- Clamps a face mill to its arbor through a thick washer, and lets coolant out to the cutter.
- Datum: the seat under the head. Behind it (−) the washer has a recess 25 mm across and 7 mm deep, which the head must not overtop. Ahead (+) comes a 16.5 mm hole through a 4 mm ledge, its edge at the seat chamfered 0.5 mm.
- The arbor's M16 x 2 thread runs from +7 to +29.5 mm. With no cutter fitted, it lies 1 mm closer.
- Tightened to 120 Nm with a 10 mm hex key, for 47 kN of pull.
- Coolant arrives from the arbor at up to 50 bar; clear passage at least 5 mm.
- Loosened at every cutter change; 1,500 a year, plus spares.

A standard M16 socket screw has no coolant hole, and its 16 mm high head would stand out of the recess. So this one is turned from 42CrMo4, drilled, broached and tempered.

The head is 24 mm across and 7 mm high, flush with the washer. The shank is 25 mm long, with 5 mm plain under the head. Less its 1.5 mm tip chamfer, it engages about 16.5 mm of thread, roughly one diameter.

A 6 mm hole passes the coolant and leaves 157 − 28 = 129 mm² of thread section, so 47 kN gives 365 MPa. The web behind the socket is no stronger.

The socket is 10.1 mm across flats and only 5.5 mm deep, so that it ends inside the low head. The drilling goes to 6 mm at full diameter, which gives the broach's chips room. A countersunk mouth guides the key, and a 0.5 mm fillet eases the corner under the head.

The model, in CadQuery:

```python
"""Clamp screw. Stands on its head: z = 0 is the head's end face, and the seat is at z = 7."""

from math import cos, radians, tan
import cadquery as cq

EDGE = 0.5  # broken edges
POINT = tan(radians(31))  # height of a drill's point over its radius
CLAMP_D = 16
HEAD_D, HEAD_H, SOCKET_AF, SOCKET_MOUTH_D = 24, 7, 10.1, 12
CLAMP_L = 25
CLAMP_TIP = 1.5
SOCKET_L, SOCKET_DRILL_L, OUTLET_D = 5.5, 6, 6

screw = (
    cq.Workplane("XY")
    .circle(HEAD_D / 2)
    .extrude(HEAD_H)
    .union(cq.Workplane("XY").circle(CLAMP_D / 2).extrude(HEAD_H + CLAMP_L))
)
# the corner under the head is the lower of the two smallest circles
screw = (
    screw.edges("%CIRCLE")
    .edges(cq.selectors.RadiusNthSelector(0))
    .edges("<Z")
    .fillet(EDGE)
)
screw = screw.faces("<Z").edges().chamfer(EDGE)
screw = screw.faces(">Z").edges().chamfer(CLAMP_TIP)

outlet = cq.Workplane("XY").circle(OUTLET_D / 2).extrude(HEAD_H + CLAMP_L)

# the socket's drilled hole with its point and its 90 degree countersink
drilled = (
    cq.Workplane("XZ")
    .polyline(
        [
            (0, 0),
            (SOCKET_MOUTH_D / 2, 0),
            (SOCKET_AF / 2, (SOCKET_MOUTH_D - SOCKET_AF) / 2),
            (SOCKET_AF / 2, SOCKET_DRILL_L),
            (0, SOCKET_DRILL_L + POINT * SOCKET_AF / 2),
        ]
    )
    .close()
    .revolve(360, (0, 0, 0), (0, 1, 0))
)

hexagon = (
    cq.Workplane("XY")
    .polygon(6, SOCKET_AF / cos(radians(30)))
    .extrude(SOCKET_L)
)

result = screw.cut(outlet).cut(drilled).cut(hexagon)
```
